- Holds the front bearing of a moving-coil meter, limits the needle's swing and passes current to the front hairspring.
- Datum: rotor axis, on the front of the two pads that carry this part; x across, y up.
- Pads: 5 mm diameter at (±11.5, 0), with M2 threads.
- Bearing: a jewel in an M1.6 screw on the axis, adjusted for end play. The rotor weighs about 0.7 g.
- Needle: 0.5 mm wide, 1.1 to 1.4 mm behind the datum. It must stop 52° to each side of upright, against pins 0.8 mm thick and 3 mm long.
- Zero lever: turns about the bearing screw, its back 1.4 to 1.7 mm in front of the datum. Its 1.6 mm wide tab reaches back at y = 3.4 and swings 7° each way.
- A wire soldered to this part brings 50 µA, which goes on to the lever.
- A strong magnet lies close behind.
- 2,000 a year, under a dust cover.

Brass suits all the duties at once: it conducts, takes solder and thread, and leaves the magnet's field alone. Sheet of 1.52 mm puts the lever at its height and gives the M1.6 bearing screw about four turns of thread (1.52 / 0.35).

The body is a plain bar with round ends, 28.6 mm long and 5.6 mm wide. Its upper edge lies at y = 2.8, so the lever's tab passes with about 0.5 mm to spare at full swing.

The stop pins stand 6 mm from the axis. Half the needle and half a pin are 0.65 mm together, so the pins sit at 58.2° to stop the needle at 52°. That places them at (±5.1, 3.16), beyond the bar's edge, so two round lugs of 1.8 mm radius carry them. The pins go in flush with the front face and stand 1.48 mm out behind, across the needle's full thickness.

The outline is laser cut. All holes are drilled in one jig, because bearing and stops must agree.

The model, in OpenSCAD:

```openscad
// Bridge.

$fn = 96;

M2_CLEAR = 2.4;
SWEEP = 100;
OVERRUN = 2;
JEWEL_D = 1.6;
EAR_W = 5;
PAD_X = 11.5;
POINTER_W = 0.5;
BRIDGE_T = 1.52;
STOP_R = 6;
STOP_D = 0.8;
STOP_ANGLE = SWEEP / 2 + OVERRUN + asin((POINTER_W + STOP_D) / 2 / STOP_R);
STOPS = [for (s = [-1, 1]) [s * STOP_R * sin(STOP_ANGLE), STOP_R * cos(STOP_ANGLE)]];

module bridge() {
    linear_extrude(BRIDGE_T)
        difference() {
            union() {
                hull()
                    for (x = [-PAD_X, PAD_X])
                        translate([x, 0]) circle(d = EAR_W + 0.6);
                for (p = STOPS)
                    translate(p) circle(1.8);
            }
            for (p = STOPS)
                translate(p) circle(STOP_D / 2 + 0.025);
            circle(d = JEWEL_D);
            for (x = [-PAD_X, PAD_X])
                translate([x, 0]) circle(d = M2_CLEAR);
        }
}

bridge();
```
